A toy car's motor is pushed in sideways until it meets a stop. This small part goes in behind it with the side wall, and keeps it from sliding back.

Measured from the motor's axis and its rear end face:
- Motor end: 20.1 mm in diameter, with flats 7.55 mm above and below the axis. In its middle are a boss, up to 10 mm in diameter and 2.3 mm high, and a turning shaft, 2 mm thick and 3.6 mm long.
- Wall: inner face 4.3 mm from the end face, 2.5 mm thick. It has two slots 2.5 mm square, both 3.8 mm towards the car's tail, one 3.6 mm below the axis and one 0.9 mm above.
- Floor: 8.1 mm below the axis.
- The motor may move 0.5 mm at most. With the car on its side, its 17 g rest on this part.
- 50,000 a year; no glue or tools.

There are only 4.3 mm between motor and wall, and the boss and shaft take up the middle of that. So I press on the end face low down, beside the boss.

The key is an L of 2.5 mm plywood, laser cut and standing upright. Its foot reaches to 0.2 mm from the end face, between 4.6 and 7.8 mm below the axis. The foot's nearest corner is 5.3 mm from the axis, just outside a 10 mm boss. The upright back is only 1.7 mm wide and stays 0.3 mm clear of the boss's end. The shaft turns beside the key, 1.5 mm away.

Two tabs enter the wall, so the key cannot swing as it would on one. Each is 2.5 mm square with barbs that make it 2.8 mm, and holds by friction. The foot ends 0.3 mm above the floor, so the floor never keeps the tabs from finding their slots. The load, 0.17 N, decides nothing.

CAD program (FreeCAD, mm):

```python
"""Motor key, drawn flat. x runs from the car's middle to the side wall, y up from the ground, and z through the plywood
towards the car's nose. The motor's axis is at y = 27.6 and its rear end face at x = 26.2. MOTOR holds the axis's place
along the car, then its height."""

import math

import FreeCAD as App
import Part
from FreeCAD import Vector

PLY = 2.5
GRIP, GAP = 0.3, 0.3  # tight and clear fits in the wood, which the laser cuts within 0.1
INSIDE = 30.5  # from the middle to a wall
FLOOR_Z = 17
FLOOR_TOP = FLOOR_Z + PLY
PEG_Z = (24, 28.5)
MOTOR_L = 25
REAR_BOSS_H = 2.3
MOTOR_X = 1.2
MOTOR = Vector(31.7, 27.6, 0)


def between(x0, x1, y0, y1):
    """A plate given by its edges."""
    return Part.makeBox(x1 - x0, y1 - y0, PLY, Vector(x0, y0, 0))


def peg(x, y, tab):
    """A tab that points to +x from its root at x, y. It tapers to lead in, and a round barb on each edge crushes in the slot."""
    root = tab / 2
    tip = root - PLY / math.tan(math.radians(76))
    outline = Part.makePolygon([
        Vector(x, y - root, 0),
        Vector(x + PLY, y - tip, 0),
        Vector(x + PLY, y + tip, 0),
        Vector(x, y + root, 0),
        Vector(x, y - root, 0),
    ])
    body = Part.Face(outline).extrude(Vector(0, 0, PLY))
    for side in (-1, 1):
        barb_y = y + side * (tab + GRIP - 2) / 2
        body = body.fuse(Part.makeCylinder(1, PLY, Vector(x + PLY / 2, barb_y, 0)))
    return body


end = MOTOR_X + MOTOR_L
key = between(end + 0.2, INSIDE, FLOOR_TOP + GAP, MOTOR.y - 4.6).fuse(
    between(end + REAR_BOSS_H + GAP, INSIDE, FLOOR_TOP + GAP, PEG_Z[1] + PLY)
)
for z in PEG_Z:
    key = key.fuse(peg(INSIDE, z, PLY))

result = key.removeSplitter()
Part.show(result)
```
